- Job: hang a worm gearbox and its servo motor under the steel bed of a tensile tester, in line with the ball screw that they turn.
- Datum: screw axis at the bed's underside; x right, y rear.
- Bed: M8 threads at x ±29, y -49 and 66, reached through 16 mm round spacers whose length can follow this part.
- Gearbox: top face 44 mm below the bed; spigot 55 mm, 2.5 mm high; four M6 threads on a 65 mm circle, on the x and y axes. Its body is 80 mm wide and runs from y -40 to 57. Its hollow shaft slides on the screw's 14 mm end.
- A 32 mm lock nut on the screw reaches 30.6 mm below the bed.
- Loads: 0.64 N m × 30 = 19 N m of reaction torque; a 1.3 kg motor centred 128 mm to the right.
- 300 a year, dry indoor space.

Torque and weight are both small here; what matters is that the gearbox sits square and in line. A flat plate milled from aluminium, with the register bored through it, does that.

- **Register:** the 55 mm bore centres the gearbox on its own spigot.
- **Outer holes:** they are 9 mm for M8 screws. The plate can shift 0.5 mm each way until the hollow shaft sits freely on the screw's end, and is then tightened.
- **Length:** 137 mm puts the M8 screws in front of and behind the gearbox. Their 13 mm heads lie under the plate and clear its body by 2.5 mm.
- **Thickness:** 8 mm. The motor's overhang gives 1.3 × 9.81 × 0.128 = 1.6 N m. It reaches the M8 screws through the two strips beside the bore, each 5.9 mm wide at its M6 hole. The M6 screws there are 65 mm apart, so each strip takes 25 N. Over the 115 mm between the M8 screws that bends it with 25 × 49 × 66 / 115 = 700 N mm, which is about 11 MPa and little for aluminium. The top face stays 5.4 mm below the lock nut.

The margin of 11 mm round the outer holes leaves 4.5 mm beyond each screw head.

The part in build123d (millimetres):

```python
"""Reducer seat. z = 0 is its underside, which lies on the gearbox 44 mm below the bed; z points up."""

import math
from build123d import *

SEAT_T = 8
SEAT_MARGIN = 11
SEAT_CORNER = 10
PILLARS = [(x, y) for x in (-29, 29) for y in (-49, 66)]
BOX_SPIGOT = 55
BOX_BOLTS = 65
HIGH = (Align.CENTER, Align.CENTER, Align.MAX)
UP = (0, 0, 1)
RIGHT = (1, 0, 0)
CLEAR = {3: 3.4, 3.5: 3.9, 4: 4.5, 5: 5.5, 6: 6.6, 8: 9, 10: 11, 12: 13}  # ISO 273


def facing(way, points, across=None):
    """Places at the points whose z looks the given way, out of the face that is drilled or screwed."""
    return [Plane(origin=p, x_dir=across, z_dir=way).location for p in points]


def level(points, z, way=UP):
    return facing(way, [(x, y, z) for x, y in points], RIGHT)


def circle_of(diameter, angles):
    return [(diameter / 2 * math.cos(math.radians(a)), diameter / 2 * math.sin(math.radians(a))) for a in angles]


def block(x0, x1, y0, y1, z0, z1, mode=Mode.ADD):
    with Locations(((x0 + x1) / 2, (y0 + y1) / 2, (z0 + z1) / 2)):
        Box(abs(x1 - x0), abs(y1 - y0), abs(z1 - z0), mode=mode)


def disc(diameter, z0, z1, mode=Mode.ADD):
    with Locations((0, 0, (z0 + z1) / 2)):
        Cylinder(diameter / 2, abs(z1 - z0), mode=mode)


def drill(places, diameter, depth):
    with Locations(*places):
        Cylinder(diameter / 2, depth, align=HIGH, mode=Mode.SUBTRACT)


CROSS = (0, 90, 180, 270)

(x0, y0), (x1, y1) = PILLARS[0], PILLARS[-1]
with BuildPart() as seat:
    block(x0 - SEAT_MARGIN, x1 + SEAT_MARGIN, y0 - SEAT_MARGIN, y1 + SEAT_MARGIN, 0, SEAT_T)
    fillet(seat.edges().filter_by(Axis.Z), SEAT_CORNER)
    disc(BOX_SPIGOT, 0, SEAT_T, Mode.SUBTRACT)
    drill(level(PILLARS, SEAT_T), CLEAR[8], SEAT_T)
    drill(level(circle_of(BOX_BOLTS, CROSS), SEAT_T), CLEAR[6], SEAT_T)

result = seat.part
```
